Guard the toothed belt and the motor plug at the side of a laboratory robot, where hands reach in; 100 are needed a year. From the motor shaft's centre on the outer face of its bracket (y back, z up), a 6 mm belt runs 14 mm out from that face, from (0, 0) toward a pulley at (90, 54), and disappears into a beam whose underside is at z 34; the motor's pulley ends 19 mm out. The bracket has M3 threads at (0, 19.5) and (45, 8) and a connector at (4, -27), 25 mm wide, 10 mm high and 13 mm deep, whose lead leaves to the rear, and the bench is at z -42.

A closed box with a hood, bosses and thin walls would need a mould or much milling. For 100 a year it is printed from PA12 powder in one piece, with the bracket side open, so the loose powder falls out.

The box is 25 mm deep with 2 mm walls, which leaves 4 mm beyond the pulley. Its outline rises to the rear with the belt. The top is open from y 28 to 90, where the belt enters the beam, and ends 0.3 mm below it.

Two bosses, 10.4 mm thick, stand about 4 mm clear of the belt. Screw heads are sunk 11 mm in them, so M3 × 20 screws reach the bracket. The hood below is 14 mm deep inside, 1 mm more than the connector, and open to the rear for the lead. Its lower edges are rounded by 1.5 mm. The same rounding where the hood meets the box would hang its outer wall on a neck only 0.5 mm thick, which a knock can crack, so the upper edges are square there and the wall joins the box with its full 2 mm. The outer face has a small recess, and the hood a slot and a stub beneath.

The part in CadQuery (millimetres):

```python
"""Belt cover."""

import cadquery as cq

clearance = {2.5: 2.9, 3: 3.4, 4: 4.5, 5: 5.5, 6: 6.6}
counterbore = {3: 6.5, 4: 8, 5: 9.5, 6: 11}
beam_z = 76
x_screw_h = 20  # over the beam's underside
x_belt_run = (90, 54)
x_motor_z = beam_z + x_screw_h - x_belt_run[1]
bracket_half, bracket_low, bracket_top, bracket_neck = 24, -36, beam_z - x_motor_z, (16, 26)
belt_cover_h, belt_cover_wall, belt_cover_screws = 25, 2, [(0, 19.5), (45, 8)]
belt_cover_low, belt_cover_knee, belt_cover_rear, hood_h, hood_y = -11, 40, (92, 24), 16, (-22, 26)
cover_recess, hood_slot, hood_slot_at = (6, 16, (11, 20)), (7, 2.5), (6, -13)  # the recess: depth, length, and its limits in Z


def block(x, y, z):
    """A block between the given limits."""
    return cq.Workplane("XY", origin=(x[0], y[0], z[0])).box(x[1] - x[0], y[1] - y[0], z[1] - z[0], centered=False)


def make_belt_cover():
    """Guards the X belt; the hood beneath covers the motor's connector and is open to the rear."""
    half, top, wall, low = bracket_half, bracket_top - 0.3, belt_cover_wall, belt_cover_low
    (neck_y, neck_z), (rear, rear_z), (recess_depth, recess_l, recess_z) = bracket_neck, belt_cover_rear, cover_recess

    cover = (
        cq.Workplane("YZ")
        .polyline([(-half, low), (belt_cover_knee, low), belt_cover_rear, (rear, top), (half, top), bracket_neck, (-half, neck_z)])
        .close()
        .extrude(belt_cover_h)
    )
    # its upper rounding ends inside the box's floor, so the hood's wall joins it at full thickness
    hood = block((0, hood_h), hood_y, (bracket_low, low + wall)).edges("|Y").fillet(1.5)
    peg = cq.Workplane("XY", origin=(hood_h / 2 + 1, hood_y[0] + 7, bracket_low - 5)).circle(6).extrude(5)
    cover = cover.union(hood).union(peg)

    cavity = (
        cq.Workplane("YZ")
        .polyline([
            (wall - half, low + wall), (belt_cover_knee - 0.6, low + wall), (rear - wall, rear_z + 1), (rear - wall, top), (half + 2 * wall, top),
            (half + 2 * wall, top - wall), (half + 1, top - wall), (neck_y + 1, neck_z - wall), (wall - half, neck_z - wall),
        ])
        .close()
        .extrude(belt_cover_h - wall)
    )
    cover = cover.cut(cavity)
    cover = cover.cut(block((0, hood_h - wall), (hood_y[0] + wall, hood_y[1]), (bracket_low + wall, low)))

    cover = cover.union(cq.Workplane("YZ").pushPoints(belt_cover_screws).circle(5.2).extrude(belt_cover_h))
    cover = cover.union(block((belt_cover_h - recess_depth - wall, belt_cover_h), (-half, recess_l + wall - half), (recess_z[0] - wall, neck_z)))
    cover = cover.cut(block((belt_cover_h - recess_depth, belt_cover_h), (-half, recess_l - half), recess_z))

    slot = cq.Workplane("XZ", origin=(0, hood_y[0], 0)).center(*hood_slot_at).slot2D(*hood_slot).extrude(-wall)
    cover = cover.cut(slot)

    return (
        cover.copyWorkplane(cq.Workplane("YZ", origin=(belt_cover_h, 0, 0)))
        .pushPoints(belt_cover_screws)
        .cboreHole(clearance[3], counterbore[3], 11, belt_cover_h)
    )


result = make_belt_cover()
```
